- Covers and tidies the control area on the painted steel face of a rack power strip, and keeps dust out round the display.
- Positions are (x, z) in mm: x from the face's centre, z from its lower edge.
- Display: 23.6 × 18.6 at (127.5, 24), its front flush with the face.
- Jacks standing through the face: 13.7 × 16 at (167, 31.3), and 16.5 × 13.2 at (166.5, 12.2).
- Button 11.6 across, in a 12.4 hole, at (148.5, 25).
- Light pipes 3 across at (119.5, 37.2) and (135.5, 37.2).
- Reset hole 2 across at (109.5, 9.5), used with a pin.
- Four fastener ends, 4.2 across, flush in the face at (109, 35), (149, 9), (182, 35) and (207, 9), to be hidden.
- Free area: x from 99.5, z up to 45.6, and clear of the tapped M4 holes for the rack brackets at (215.25, 9.1) and (215.25, 31.3).
- 4,000 a year.

Film does this job without fasteners: self-adhesive polycarbonate, 0.25 mm thick, cut with a steel-rule die. At 107.5 x 40.2 mm it covers all four fastener ends, and its corners are rounded to 2 mm so that they do not lift.

The display's window is 21.6 x 16.6 mm, 1 mm smaller than the display on every side. The film sticks to that rim and closes the gap round it. The jacks stand proud, so their windows clear them by 0.2 mm a side. The button's hole repeats the 12.4 mm in the steel.

The reset hole is 3 mm, wider than the 2 mm hole behind it, so a slightly misplaced film does not block the pin. It is also the smallest hole in the film. The narrowest web, under the lower jack, is 3 mm, which leaves room for the die's blades.

The model, in CadQuery:

```python
"""Overlay."""

import cadquery as cq

PIPE_D = 3
BANK_LAMPS = [(119.5, 37.2), (135.5, 37.2)]
DISPLAY, DISPLAY_W, DISPLAY_H = (127.5, 24), 23.6, 18.6
DISPLAY_LAP = 1  # the overlay sticks on its rim, and seals it in
BUTTON = (148.5, 25)
BUTTON_D = 11.6
RESET = (109.5, 9.5)
NETWORK, NETWORK_W, NETWORK_H = (167, 31.3), 13.7, 16
SERIAL, SERIAL_W, SERIAL_H = (166.5, 12.2), 16.5, 13.2
PLAY = 0.8
JACKS = [(NETWORK, NETWORK_W, NETWORK_H), (SERIAL, SERIAL_W, SERIAL_H)]
OVERLAY_WINDOWS = [(DISPLAY, DISPLAY_W - 2 * DISPLAY_LAP, DISPLAY_H - 2 * DISPLAY_LAP, 1)] + [(place, w + PLAY / 2, h + PLAY / 2, 0) for place, w, h in JACKS]
OVERLAY_X, OVERLAY_Z, OVERLAY_T, OVERLAY_R = (104.5, 212), (2.4, 42.6), 0.25, 2
OVERLAY_RESET_D = 3  # wider than the hole behind it
OVERLAY_HOLES = [(BANK_LAMPS, PIPE_D + 0.2), ([RESET], OVERLAY_RESET_D), ([BUTTON], BUTTON_D + PLAY)]


def span(xs, ys, radius=0):
    """A rectangle given by its edges, as thick as the overlay."""
    area = (
        cq.Workplane("XY")
        .center(sum(xs) / 2, sum(ys) / 2)
        .rect(abs(xs[1] - xs[0]), abs(ys[1] - ys[0]))
        .extrude(OVERLAY_T)
    )
    if radius:
        area = area.edges("|Z").fillet(radius)
    return area


overlay = span(OVERLAY_X, OVERLAY_Z, OVERLAY_R)
for (x, z), w, h, radius in OVERLAY_WINDOWS:
    overlay = overlay.cut(span((x - w / 2, x + w / 2), (z - h / 2, z + h / 2), radius))
for places, d in OVERLAY_HOLES:
    overlay = overlay.cut(cq.Workplane("XY").pushPoints(places).circle(d / 2).extrude(OVERLAY_T))

result = overlay
```
